Outer shell of a camera head that tilts on one side arm. Datum: where the tilt axis (x, toward the arm) crosses the lens axis (z, forward).

- Arm hub: 40.2 mm across, face at x = 36.5. Its bore narrows from 37.2 mm at the face to 36.4 mm at the floor, x = 41.7. The tilt motor's bell, 31.6 mm across, reaches in to x = 27.
- Two stops in the hub, radii 16.5 to 18.9, begin at x = 38, with their near flanks 105° either side of the top. They must halt the head at ±90°, at 4 N·m.
- Inner frame: enters from the front and carries the shell at z = −48.8, by a 52.8 mm spigot and four M2 threads on a 24.2 mm radius at 50°, 130°, 230° and 310°. It is 58.4 mm across. On its rear stands the roll motor's board, 34 mm across, whose screw heads reach z = −50.
- Front rim: M63 × 0.75, shoulder at z = 33.5, thread back to z = 28. A red ring 0.8 mm thick lies between the shoulder and the shell's mouth at z = 32.7.
- Rear cap: 54.8 mm across, 1.2 mm thick, flush at z = −52.
- A turntable passes 61 mm below the tilt axis.
- 100 N may press on top at z = 0.
- 30,000 a year, visible, painted.

A visible shell with a side neck, a thread and a stop suits die casting in aluminium A380, with a slide at each end for the long bore. The outside is 65 mm across. Its rear edge is rounded by 3.5 mm and so sweeps 60 mm, 1 mm clear of the turntable.

The bore tapers by 0.6°, so the wall grows from 1.7 mm behind the thread to about 2.5 mm at the rear. Under the front thread 1 mm remains.

The frame's register and the mouth are turned in one set-up, so rim and frame share an axis. With 100 N at z = 0, the rear joint takes 4.9 N·m, or about 66 N a screw.

The neck ends 0.4 mm from the hub and is bored to 32.7 mm, 0.55 mm clear of the bell. A lug 30° wide stands on its lip. At 4 N·m it takes 233 N on 2.6 mm², a contact pressure of 89 MPa.

The model, in CadQuery:

```python
"""Head shell."""

import math
import cadquery as cq

DRAFT_OUT = 1.5  # die castings, outside and deep cores
DRAFT_LOW = 5  # die castings, shallow pockets
SCREW, SCREW_HOLE = 2, 2.2
SUNK_HEAD = 2.24  # ISO 10642 head over thread diameter
LEAD_IN = 0.4  # at the mouth of a bored pilot

TILT_ROTOR = 30
TILT_BELL = TILT_ROTOR + 1.6
GAP = 0.4
HUB_IN = 30
TILT_STOP_RADII = (16.45, 17.9)
TILT_LUG = 30
HEAD_X = -6.5
HEAD_R = 32.5
HEAD_BACK = -52
HEAD_EDGE = 3.5
RING_Z = 32.7
NECK_R, NECK_BLEND, NECK_END = 19.6, 6, HUB_IN - GAP - HEAD_X
SHELL_BORE, SHELL_LEDGE, REAR_CAP_R, REAR_CAP = 30.85, -48.8, 27.5, 1.2
RIM_THREAD = 63
RIM_PITCH = 0.75
RIM_TAIL = 28
SHELL_DRAFT = 0.6
FRAME_POST_CIRCLE = 24.2
FRAME_POST_ANGLES = (50, 130, 230, 310)
FRAME_SPIGOT, REGISTER = 52.8, 1.4  # milled on the frame's posts, and the depth of its turned seat in the shell
NECK_BORE, NECK_BORE_END = TILT_BELL + 1.1, 24


def slope(degrees):
    return math.tan(math.radians(degrees))


def polar(radius, degrees):
    return radius * math.cos(math.radians(degrees)), radius * math.sin(math.radians(degrees))


def around(radius, angles):
    return [polar(radius, a) for a in angles]


def turned(*points):
    """Revolves (radius, z) points about the z axis."""
    return cq.Workplane("XZ").polyline(points).close().revolve(360, (0, 0, 0), (0, 1, 0))


def lug_section(x, inner, outer, first, last):
    middle = (first + last) / 2
    return (
        cq.Workplane("YZ", origin=(x, 0, 0))
        .moveTo(*polar(inner, first))
        .lineTo(*polar(outer, first))
        .threePointArc(polar(outer, middle), polar(outer, last))
        .lineTo(*polar(inner, last))
        .threePointArc(polar(inner, middle), polar(inner, first))
        .close()
        .val()
    )


def lug(radii, first, last, root, tip):
    """A stop lug. Its flanks lie on two radial lines 1.2 below its tip, where it meets its mate."""
    rate = math.degrees(slope(DRAFT_OUT) / radii[0])
    more, wider, narrower = (tip - root) * slope(DRAFT_OUT), (tip - root - 1.2) * rate, 1.2 * rate
    foot = lug_section(root, radii[0] - more, radii[1] + more, first - wider, last + wider)
    top = lug_section(tip, radii[0], radii[1], first + narrower, last - narrower)
    return cq.Workplane(obj=cq.Solid.makeLoft([foot, top], True))


STOCK = 0.3  # left on a casting's seats
FRAME_POSTS = around(FRAME_POST_CIRCLE, FRAME_POST_ANGLES)
THREAD_BORE_END = RING_Z - 7.5

ledge = SHELL_LEDGE + STOCK
shell = (
    cq.Workplane("XY", origin=(0, 0, HEAD_BACK))
    .circle(HEAD_R)
    .extrude(RING_Z - HEAD_BACK)
    .faces("<Z")
    .edges()
    .fillet(HEAD_EDGE)
    .rotate((0, 0, 0), (0, 0, 1), 180)  # the seam lies away from the neck
)

neck_length = NECK_END + NECK_BLEND
neck_tip = NECK_R - NECK_BLEND * slope(2)
neck = cq.Solid.makeCone(
    neck_tip + neck_length * slope(2), neck_tip, neck_length, cq.Vector(0, 0, 0), cq.Vector(1, 0, 0)
)
shell = shell.union(cq.Workplane(obj=neck)).edges("%BSPLINE").fillet(NECK_BLEND)
shell = shell.cut(cq.Workplane("YZ", origin=(NECK_END, 0, 0)).circle(HEAD_R).extrude(2 * NECK_BLEND))

# A lip that laps into the hub, with the tilt stop on it
lip_root, lip_tip = NECK_END - 0.1, NECK_END + 1.5
lip_in, lip_out = NECK_BORE / 2 - 0.6, TILT_STOP_RADII[1]
lip_more = (lip_tip - lip_root) * slope(DRAFT_LOW)
lip = (
    cq.Workplane("XY")
    .polyline([(lip_tip, lip_in), (lip_tip, lip_out), (lip_root, lip_out + lip_more), (lip_root, lip_in - lip_more)])
    .close()
    .revolve(360, (0, 0, 0), (1, 0, 0))
)
shell = shell.union(lip).union(
    lug(
        (TILT_STOP_RADII[0] + 0.1, TILT_STOP_RADII[1] - 0.1),
        -TILT_LUG / 2,
        TILT_LUG / 2,
        NECK_END + 1,
        NECK_END + 4,
    )
)

# The inside, the ledge and the register for the frame, and the rear cap's seat
deep = SHELL_BORE - (RING_Z - SHELL_LEDGE) * slope(SHELL_DRAFT)
shell = shell.cut(
    turned(
        (0, RING_Z),
        (SHELL_BORE, RING_Z),
        (deep, ledge + 0.5),
        (deep - 0.5, ledge),
        (20.5, ledge),
        (20.8, HEAD_BACK + REAR_CAP),
        (REAR_CAP_R, HEAD_BACK + REAR_CAP),
        (REAR_CAP_R + 0.15, HEAD_BACK),
        (0, HEAD_BACK),
    )
)
seat = SHELL_LEDGE + REGISTER
seat_in, seat_out = FRAME_SPIGOT / 2 - STOCK, FRAME_SPIGOT / 2 + 1.5
seat_more = (seat - ledge + 0.1) * slope(DRAFT_LOW)
shell = shell.union(
    turned((seat_in, seat), (seat_out, seat), (seat_out + seat_more, ledge - 0.1), (seat_in - seat_more, ledge - 0.1))
)

# Takes a pilot with 0.03 of play, and has a lead-in at its seat
r = (FRAME_SPIGOT + 0.03) / 2
shell = shell.cut(
    turned(
        (0, seat + 1),
        (r + LEAD_IN, seat + 1),
        (r + LEAD_IN, seat),
        (r, seat - LEAD_IN),
        (r, SHELL_LEDGE),
        (0, SHELL_LEDGE),
    )
)

shell = shell.cut(
    cq.Workplane("YZ", origin=(NECK_BORE_END, 0, 0)).circle(NECK_BORE / 2).extrude(NECK_END + 2 - NECK_BORE_END)
)
shell = shell.cut(
    cq.Workplane("XY", origin=(0, 0, THREAD_BORE_END))
    .circle((RIM_THREAD - RIM_PITCH) / 2)
    .extrude(RING_Z - THREAD_BORE_END)
)
shell = shell.cut(
    cq.Workplane("XY", origin=(0, 0, RIM_TAIL - 1)).circle(RIM_THREAD / 2).extrude(RING_Z - RIM_TAIL + 1)
)

rear = cq.Plane(origin=(0, 0, HEAD_BACK + REAR_CAP), xDir=(1, 0, 0), normal=(0, 0, -1))
shell = (
    shell.copyWorkplane(cq.Workplane(rear))
    .pushPoints(FRAME_POSTS)
    .cskHole(SCREW_HOLE, SUNK_HEAD * SCREW, 90, depth=2.6)
)

result = shell
```
